Please design the first gear of a servo train, fixed on a small motor's shaft.

The shaft is 1.0 mm steel, with its end at z = 0.8 from the case seam; the motor's front boss ends at z = −1.2. The mating wheel is acetal with 35 teeth, module 0.3, 20°, shift −0.4, at 6.3 mm centres, and lies between z = −0.5 and 0.3. We want a 5:1 step.

The motor gives up to 1.8 mN m and turns at 8,300 rpm, reversing often. It is installed with this gear already on, through a hole that clears 3.9 mm. 200,000 a year.

Five to one on 35 teeth means 7 teeth, which also suits the 6.3 mm centres. So few teeth would be badly undercut, so the profile is shifted by +0.4; this thickens the roots and balances the wheel's −0.4.

Tooth load is small, 1.8 / 1.05 = 1.7 N. The wall is what matters: between the roots and the bore there is only 0.30 mm, and it must hold a press fit through constant reversals. Brass does that and cuts cleanly, so the blank is turned and drilled from rod, then reamed and hobbed.

The bore is 0.985 mm, for 0.015 mm of interference. The gear is 1.8 mm long, more than twice the wheel's face, to give the press fit length. Flush with the shaft's end it clears the motor boss by 0.2 mm. The tips are 2.9 mm across and pass the hole.

CAD program (FreeCAD, mm):

```python
"""Motor pinion."""

import math

import FreeCAD as App
import Part
from FreeCAD import Vector

MODULE, PINION, PRESSURE_ANGLE = 0.3, 7, 20
PINION_SHIFT, ADDENDUM, DEDENDUM = 0.4, 0.9, 1.25
BACKLASH = 0.03  # half off each gear
PINION_L, PINION_BORE = 1.8, 0.985  # the bore is the middle of 0.98 H7


def polar(radius, angle):
    return Vector(radius * math.cos(math.radians(angle)), radius * math.sin(math.radians(angle)), 0)


def teeth(module, count, pressure_angle, shift, addendum, dedendum):
    """Involute spur teeth with round roots; one tooth lies on +x."""
    alpha, thinning = math.radians(pressure_angle), BACKLASH / 2 / module
    pitch_r = module * count / 2
    base_r = pitch_r * math.cos(alpha)
    tip_r = pitch_r + module * (addendum + shift)
    root_r = pitch_r - module * (dedendum - shift)
    start_r = max(base_r, root_r + 0.25 * module)

    def half_tooth(r):
        roll = math.acos(base_r / r)
        return math.degrees(
            (math.pi / 2 + 2 * shift * math.tan(alpha) - thinning) / count
            + math.tan(alpha) - alpha - math.tan(roll) + roll
        )

    def spline(points):
        curve = Part.BSplineCurve()
        curve.interpolate(points)
        return curve.toShape()

    radii = [start_r + (tip_r - start_r) * (k / 4) ** 1.5 for k in range(5)]
    step = 360 / count
    edges = []
    for angle in (k * step for k in range(count)):
        rising = [polar(r, angle - half_tooth(r)) for r in radii]
        falling = [polar(r, angle + half_tooth(r)) for r in reversed(radii)]
        next_start = polar(start_r, angle + step - half_tooth(start_r))
        edges += [
            spline(rising),
            Part.Arc(rising[-1], polar(tip_r, angle), falling[0]).toShape(),
            spline(falling),
            Part.Arc(falling[-1], polar(root_r, angle + step / 2), next_start).toShape(),
        ]
    return Part.Face(Part.Wire(edges))


def make_motor_pinion():
    """Pressed onto the motor shaft; the origin lies under the gear, at z = -1.0 from the case seam"""
    plan = teeth(MODULE, PINION, PRESSURE_ANGLE, PINION_SHIFT, ADDENDUM, DEDENDUM)
    pinion = plan.extrude(Vector(0, 0, PINION_L))
    return pinion.cut(Part.makeCylinder(PINION_BORE / 2, PINION_L))


result = make_motor_pinion()
Part.show(result)
```
